A vacuum pump needs a horizontal KF50 inlet at its rear. Please design the short pipe that makes it.

It bolts to a machined aluminium face, which is the datum. There it meets a 38 mm bore with a chamfer 0.5 mm deep at 30° to the axis, and four M5 threads at 27 mm to either side of the axis and 16 mm above and below it. The KF50 face (outside 75, recess 52.2 × 2.5, rim 3, back at 15°) must stand 41 mm from the datum. On the way the pipe passes a 78 mm hole in the case's rear panel, 22 mm from the datum. The pump rocks by about 2 mm on rubber mounts, and the pipe mustn't touch the panel.

It carries either a foreline or a hand valve of up to 1 kg. Inside is clean vacuum. One per pump, 1,500 a year.

Everything here is round except the bolt holes, so the stub is turned from solid 80 mm stainless bar and bored through, and the holes are drilled. Hollow bar of that size is usually stocked with a bore of 40 mm or more, which leaves no metal for the pilot that centres the stub. Stainless 304 is clean in vacuum and keeps a hard KF face through many clampings.

The bolted flange is 75 mm across, the same as the KF flange, so both come from one bar and pass the panel's hole. It is 6 mm thick. Between the flanges the tube is 48 mm outside, which leaves 15 mm all round at the panel and nearly 3 mm beside the bolt heads.

The O-ring has a bore of 41 mm. Between its groove and the chamfer of the 38 mm bore only 0.9 mm of flat face remains, and bolts in 5.5 mm holes could let the stub shift by a quarter of a millimetre. A pilot, 37.92 mm across and 3 long, centres it instead. The passage is 35 mm through the pilot and the flange, and widens to 40 behind them.

CAD program (FreeCAD, mm):

```python
"""Inlet stub, drawn upright: z = 0 is the datum face, and the KF50 face looks along +z. STUB_Y and PORT_Y are the two faces' distances from the case's front."""

import math
import FreeCAD as App
import Part
from FreeCAD import Vector

GROOVES = {2: (2.7, 1.5), 2.5: (3.3, 1.9), 3: (4, 2.3)}  # cord: width and depth
KF = {16: (30, 17.2, 18), 25: (40, 26.2, 28), 50: (75, 52.2, 55), 63: (130, 70, 73)}  # ISO 2861 and ISO 1609: outside, recess, O-ring's bore
KF_RIM = 3
KF_RECESS = 2.5
KF_TAPER = math.tan(math.radians(15))
STUB_Y = 430
STUB_BORE = 40
STUB_FLANGE = 6
PORT_Y = 471
STUB_TUBE, STUB_SEAL, STUB_SCREWS = 48, 41, [(x, z) for x in (-27, 27) for z in (-16, 16)]
STUB_PORT, PILOT_PLAY, PILOT_L, PILOT_BORE, PILOT_EDGE = 38, 0.08, 3, 35, 0.5  # the stub's pilot centres its O-ring on the aluminium face
CLEAR = {3: 3.4, 4: 4.5, 5: 5.5, 6: 6.6, 8: 9}


def turned(*profile):
    """Revolves a half section of (radius, z) about z."""
    points = [Vector(radius, 0, z) for radius, z in profile]
    section = Part.Face(Part.makePolygon(points + points[:1]))
    return section.revolve(Vector(0, 0, 0), Vector(0, 0, 1), 360)


def ring_groove(bore):
    """Face groove for an O-ring of that bore and a 2 mm cord; z points into the metal."""
    wide, deep = GROOVES[2]
    inner, outer = bore / 2 + 1 - wide / 2, bore / 2 + 1 + wide / 2
    return turned((inner, 0), (outer, 0), (outer, deep), (inner, deep))


def kf_flange(size, tube, face):
    """Half section of a KF flange that looks along +z, from the tube's outside round to the floor of the recess."""
    (r, recess, _), back = (d / 2 for d in KF[size]), face - KF_RIM
    return [(tube / 2, back - (r - tube / 2) * KF_TAPER), (r, back), (r, face), (recess, face), (recess, face - KF_RECESS)]


face, bore, r, pilot, throat = PORT_Y - STUB_Y, STUB_BORE / 2, KF[50][0] / 2, (STUB_PORT - PILOT_PLAY) / 2, PILOT_BORE / 2
stub = turned((throat, -PILOT_L), (pilot - PILOT_EDGE, -PILOT_L), (pilot, PILOT_EDGE - PILOT_L), (pilot, 0), (r - 0.5, 0), (r, 0.5), (r, STUB_FLANGE), (STUB_TUBE / 2, STUB_FLANGE),
              *kf_flange(50, STUB_TUBE, face), (bore + 4, face - KF_RECESS), (bore, face - 9), (bore, 2 * STUB_FLANGE), (throat, STUB_FLANGE))
stub = stub.cut(ring_groove(STUB_SEAL))
for x, y in STUB_SCREWS:
    stub = stub.cut(Part.makeCylinder(CLEAR[5] / 2, STUB_FLANGE, Vector(x, y, 0)))

result = stub
Part.show(result)
```
